- Keeps counterweights from sliding off the bar at the tail of a camera crane.
- Bar: bright stainless steel, 25 mm diameter, horizontal, without grooves or flats. Its ends serve as the operator's handles.
- Weights: their outermost face is flat from 13.8 to 32 mm from the bar's axis.
- About 27 kg of plates can stand on one side. Allow 100 N along the bar for jolts and sloping floors.
- Crews move it whenever they change weights, using a hex key.
- Outdoor use.
- Two on each crane, so 120 a year.

A ring with one set screw is enough for 100 N, and it fits anywhere on a plain bar. An M6 screw tightened to 3 N m presses with about 3/(0.2 × 0.006) = 2.5 kN. With friction of 0.15 at the screw and at the opposite side of the bore, it holds some 750 N.

The collar is turned from 6061 bar. The bore of 25.2 mm slides easily over the bar, and its chamfers help it past the marks that the screw leaves. The outside is 40 mm, so its face bears on the flat of the weight and the wall gives the M6 thread 7.4 mm. It is 12 mm wide, which takes little of the bar away from the operator's hands. The outer edges are chamfered 1 mm, since those hands rest beside them.

The model, in CadQuery:

```python
"""Weight collar."""

import cadquery as cq

BAR_D = 25


def mirrored(corners):
    """A turned section from the corners of its upper half."""
    return corners + [(r, -z) for r, z in corners[::-1]]


WEIGHT_COLLAR_H = 12
WEIGHT_COLLAR_SECTION = mirrored([
    (20, WEIGHT_COLLAR_H / 2 - 1),
    (19, WEIGHT_COLLAR_H / 2),
    (BAR_D / 2 + 0.6, WEIGHT_COLLAR_H / 2),
    (BAR_D / 2 + 0.1, WEIGHT_COLLAR_H / 2 - 0.5),
])

collar = (
    cq.Workplane("XZ")
    .polyline(WEIGHT_COLLAR_SECTION)
    .close()
    .revolve(360, (0, 0, 0), (0, 1, 0))
    .cut(cq.Workplane("XZ", origin=(0, 20, 0)).circle(6 / 2).extrude(9))
)

result = collar
```
